- Drives a gripper's rod: air pushes it forward 2 mm, a spring returns it. Datum: its rear end, in the rear position.
- Cylinder: 10 mm bore; its floor, 17.5 mm ahead, is the forward stop.
- Carries a U-cup seal 10 x 7 x 2, a split wear ring 10 x 9 x 1.2 and, at the rear, a ring magnet 8 x 5 x 2.5 mm.
- Spring: 6.6 mm inside, 9.3 mm long in the rear position, seated on the bore's floor.
- Rod at the front: pilot 2.98 mm, 2 mm long, then an M2.5 stud reaching 7 mm deep.
- A soft bumper buttons into the rear: stem 2.9 x 1.5 mm, barb 3.6 x 1.1 mm.
- It must screw on and off from the rear with a 3 mm hexagon key.
- 46 N at 5.9 bar, 180 cycles a minute; 10,000 a year.

A light round part with grooves suits turning, in 6061-T6, anodised. Length follows from the stop: 17.5 - 2 = 15.5 mm.

From the rear, a 4.94 mm stub holds the magnet with room for glue. The head is 9.8 mm, so its metal stays clear of the bore and the wear ring guides it. Its grooves are 7 mm at the root and 2.3 mm wide for the U-cup, and 8.94 mm and 1.3 mm for the wear ring, with lands of 0.7 mm. The head ends at 8.2 mm, where the spring seats. The 6.2 mm neck guides the spring with 0.2 mm all round and takes the forward stop.

The rear hole does two jobs. Its first 1.5 mm is a broached hexagon for the key, and a 3.8 mm groove behind that catches the bumper's barb. The stub's wall there is only 0.57 mm, so the rod is tightened gently and held by thread locker. A 3 mm reamed pilot centres the rod, and 1.8 mm of solid metal separates the two holes.

The part in build123d (millimetres):

```python
"""Piston. Along Z from its rear end: magnet stub, head with the grooves for seal and wear ring, and the neck that guides the spring."""

import math
from build123d import *

TAP_DRILL = {1.6: 1.25, 2: 1.6, 2.5: 2.05, 3: 2.5}
DRILL_POINT = 140
MOUTH = 0.2  # countersink round a tapped or reamed hole
RECESS_DEPTH = 1.5
BORE, STROKE = 10, 2  # the cylinder's bore and the piston's travel
BORE_END = 24.4
RING_WIRE = 0.8
CAP_FLANGE_T = 0.8
CAP_SPIGOT_L = 3.3
CAP_POCKET_DEPTH = 3.5
CAP_FLANGE_X = RECESS_DEPTH + RING_WIRE
CAP_SPIGOT_X = CAP_FLANGE_X + CAP_FLANGE_T
CAP_END_X = CAP_SPIGOT_X + CAP_SPIGOT_L
BUMPER_T = 1
BUMPER_NOSE_L = 3
STEM_L = 1.5
BARB_GROOVE_D, BARB_GROOVE_W = 3.8, 1.2
MAGNET_ID = 5
MAGNET_L = 2.5
GLUE_GAP = 0.06
SOCKET_AF, SOCKET_PLAY, SOCKET_DRILLED = 3, 0.04, 4  # under the bumper, for a 3 mm hexagon key: the piston screws on and off from the rear
PISTON_D, PISTON_LAND, NECK_D = 9.8, 0.7, 6.2  # the metal clears the bore; only the seal and the wear ring touch it
CUP_ID = 7
CUP_GROOVE_W = 2.3
WEAR_T = 0.5
WEAR_GROOVE_W = 1.3
WEAR_PLAY = 0.06
STUB_D, WEAR_GROOVE_D = MAGNET_ID - GLUE_GAP, BORE - WEAR_PLAY - 2 * WEAR_T
PISTON_X = CAP_END_X - CAP_POCKET_DEPTH + BUMPER_NOSE_L + BUMPER_T
PISTON_L = BORE_END - STROKE - PISTON_X
CUP_GROOVE_AT = MAGNET_L + PISTON_LAND
WEAR_GROOVE_AT = CUP_GROOVE_AT + CUP_GROOVE_W + PISTON_LAND
HEAD_END = WEAR_GROOVE_AT + WEAR_GROOVE_W + PISTON_LAND
PILOT_D = 3
PILOT_REAMED, PILOT_DRILL, PILOT_DRILLED = 2.3, 2.8, 2.9
STUD_THREAD = 2.5
STUD_TAPPED = 7.8
STUD_DRILLED = 8.8
UP = (Align.CENTER, Align.CENTER, Align.MIN)


def point_length(d, angle=DRILL_POINT):
    """Length of a drill's point."""
    return d / 2 / math.tan(math.radians(angle / 2))


def hole(d, depth, pilot=None, drilled=None, mouth=MOUTH):
    """Cutter along +Z for a countersunk hole; a blind one runs on at its pilot's size into the drill's point."""
    outline = [(0, 0), (d / 2 + mouth, 0), (d / 2, mouth), (d / 2, depth)]
    outline += [(pilot / 2, depth), (pilot / 2, drilled), (0, drilled + point_length(pilot))] if pilot else [(0, depth)]
    with BuildPart(mode=Mode.PRIVATE) as cutter:
        with BuildSketch(Plane.XZ) as section:
            Polygon(*dict.fromkeys(outline), align=None)
        revolve(section.sketch, axis=Axis.Z)
    return cutter.part


def sink(cutter, mouths):
    """Cuts a hole at each mouth of the part that is being built."""
    with Locations(*[Plane(at, z_dir=way) for at, way in mouths]):
        add(cutter, mode=Mode.SUBTRACT)


def groove(root_d, start, width):
    """Cuts a groove round the Z axis of the part that is being built."""
    with BuildSketch(Plane.XZ, mode=Mode.PRIVATE) as section:
        with Locations((root_d / 2, start)):
            Rectangle(BORE, width, align=Align.MIN)
    revolve(section.sketch, axis=Axis.Z, mode=Mode.SUBTRACT)


rear, front = [((0, 0, 0), (0, 0, 1))], [((0, 0, PISTON_L), (0, 0, -1))]
with BuildPart() as piston:
    Cylinder(STUB_D / 2, MAGNET_L, align=UP)
    with Locations((0, 0, MAGNET_L)):
        Cylinder(PISTON_D / 2, HEAD_END - MAGNET_L, align=UP)
    with Locations((0, 0, HEAD_END)):
        Cylinder(NECK_D / 2, PISTON_L - HEAD_END, align=UP)
    rims = piston.edges().filter_by(GeomType.CIRCLE)
    chamfer([e for e in rims if e.radius > NECK_D / 2 + 1] + rims.group_by(Axis.Z)[0] + rims.group_by(Axis.Z)[-1], MOUTH)
    groove(CUP_ID, CUP_GROOVE_AT, CUP_GROOVE_W)
    groove(WEAR_GROOVE_D, WEAR_GROOVE_AT, WEAR_GROOVE_W)
    # key socket, with the groove for the bumper's barb behind it
    sink(hole(SOCKET_AF, SOCKET_DRILLED, SOCKET_AF, SOCKET_DRILLED), rear)
    with Locations((0, 0, STEM_L)):
        Cylinder(BARB_GROOVE_D / 2, BARB_GROOVE_W, align=UP, mode=Mode.SUBTRACT)
    with BuildSketch() as socket:
        RegularPolygon((SOCKET_AF + SOCKET_PLAY) / 2, 6, major_radius=False)
    extrude(socket.sketch, STEM_L, mode=Mode.SUBTRACT)
    # pilot and thread for the rod
    sink(hole(PILOT_D, PILOT_REAMED, PILOT_DRILL, PILOT_DRILLED, MOUTH / 2), front)
    sink(hole(STUD_THREAD, STUD_TAPPED, TAP_DRILL[STUD_THREAD], STUD_DRILLED, 0), front)

result = piston.part
```
